The innermost shaft in a robot's forearm turns the tool. Near its front end it needs a gear that drives a shaft alongside.

From the rear face of the front bearing's inner ring, measured rearward:
- Bearing: 6001, in a 28 mm bore that runs on 7 mm behind it. The gear locates against the inner ring and must not touch the outer one.
- Mate: 44 teeth, module 1, 20°, unshifted, on 42 mm centres; its teeth lie from 11 to 21 mm. Ratio 40:44, play 0.06 mm.
- Shaft: solid, 12 mm, ground.
- The gear must stay put endways with nothing behind it.
- Torque 7.3 Nm at most, in both directions, in oil.

The yearly number is 1,000.

On a solid 12 mm shaft one cross pin can both drive the gear and hold it endways, so no nut, key or circlip is needed. Each of the pin's two sections carries 7.3 / 0.012 = 608 N. A 4 mm spring pin with a 0.8 mm wall has 8 mm² there, which gives about 76 MPa.

The pin needs a hub. It is 20 mm across and 11 long in front of the teeth, and lies with 4 mm of air inside the 28 mm bearing bore. Its last 2 mm step down to 16 mm, to touch only the bearing's inner ring.

The 40 teeth are 10 mm wide, as wide as the mate's. With 7.3 / 0.020 = 365 N their roots see about 94 MPa. The piece is 16MnCr5: turned, cross-drilled while soft, hobbed, case-hardened, then ground in the bore and on the teeth.

The model, in FreeCAD:

```python
"""Turn pinion. z runs rearward from the front of the teeth; the bearing's inner ring ends at z = -11."""

import math
import FreeCAD as App
import Part
from FreeCAD import Vector

FIXED_PLAY = 0.06  # on fixed centres, where bores, run-out and a cold start take up to 0.04 of it
CROSS_PIN = 4
MODULE, TEETH, START, END = 1, 40, 0, 10
TURN_PINION_PIN = -4.5


def polar(radius, angle, z=0):
    return Vector(radius * math.cos(math.radians(angle)), radius * math.sin(math.radians(angle)), z)


def half_tooth(radius, pitch_radius, thickness, pressure):
    """Half the angle that an involute tooth takes at a radius."""
    angle = math.radians(pressure)
    roll = math.acos(min(1, pitch_radius * math.cos(angle) / radius))
    return math.degrees(thickness / 2 / pitch_radius + math.tan(angle) - angle - math.tan(roll) + roll)


def spur_flank(count=3):
    """The root's radius, and the (radius, half the tooth's angle) of some points from the involute's foot to just over the tip."""
    r = MODULE * TEETH / 2
    thickness = MODULE * math.pi / 2 - FIXED_PLAY / 2
    root, top = r - 1.25 * MODULE, r + 1.05 * MODULE
    foot = max(root, r * math.cos(math.radians(20)))
    return root, [(q, half_tooth(q, r, thickness, 20)) for q in (foot + (top - foot) * k / (count - 1) for k in range(count))]


def spur_gaps():
    """The gaps between the teeth; a tooth stands on +x."""
    root, flank = spur_flank()
    top, step, edges = flank[-1][0], 360 / TEETH, []
    z, height = START - 1, END - START + 2
    for k in range(TEETH):
        low = [polar(q, k * step - a, z) for q, a in flank]
        high = [polar(q, k * step + a, z) for q, a in reversed(flank)]
        root_low = polar(root, k * step - flank[0][1], z)
        root_high = polar(root, k * step + flank[0][1], z)
        root_next = polar(root, (k + 1) * step - flank[0][1], z)
        edges += [
            Part.LineSegment(root_low, low[0]).toShape(),
            Part.Arc(*low).toShape(),
            Part.LineSegment(low[-1], high[0]).toShape(),
            Part.Arc(*high).toShape(),
            Part.LineSegment(high[-1], root_high).toShape(),
            Part.LineSegment(root_high, root_next).toShape(),
        ]
    teeth = Part.Face(Part.Wire(edges)).extrude(Vector(0, 0, height))
    return Part.makeCylinder(top + 1, height, Vector(0, 0, z)).cut(teeth)


# The (radius, z) corners of the blank, every outside edge chamfered by 0.5
points = [
    (6.5, -11), (7.5, -11), (8, -10.5), (8, -9),
    (9.5, -9), (10, -8.5), (10, 0),
    (20.5, 0), (21, 0.5), (21, 9.5), (20.5, 10),
    (6.5, 10), (6, 9.5), (6, -10.5),
]
half_section = Part.Face(Part.makePolygon([Vector(r, 0, z) for r, z in points + points[:1]]))
half_section.rotate(Vector(0, 0, 0), Vector(0, 0, 1), 180 / TEETH)  # the seam falls in a gap, not on a tooth
blank = half_section.revolve(Vector(0, 0, 0), Vector(0, 0, 1), 360)

# Reamed hole for the cross pin, through the hub along y
cross_hole = Part.makeCylinder(CROSS_PIN / 2, 22, Vector(0, 11, TURN_PINION_PIN), Vector(0, -1, 0))

result = blank.cut(spur_gaps()).cut(cross_hole)
Part.show(result)
```
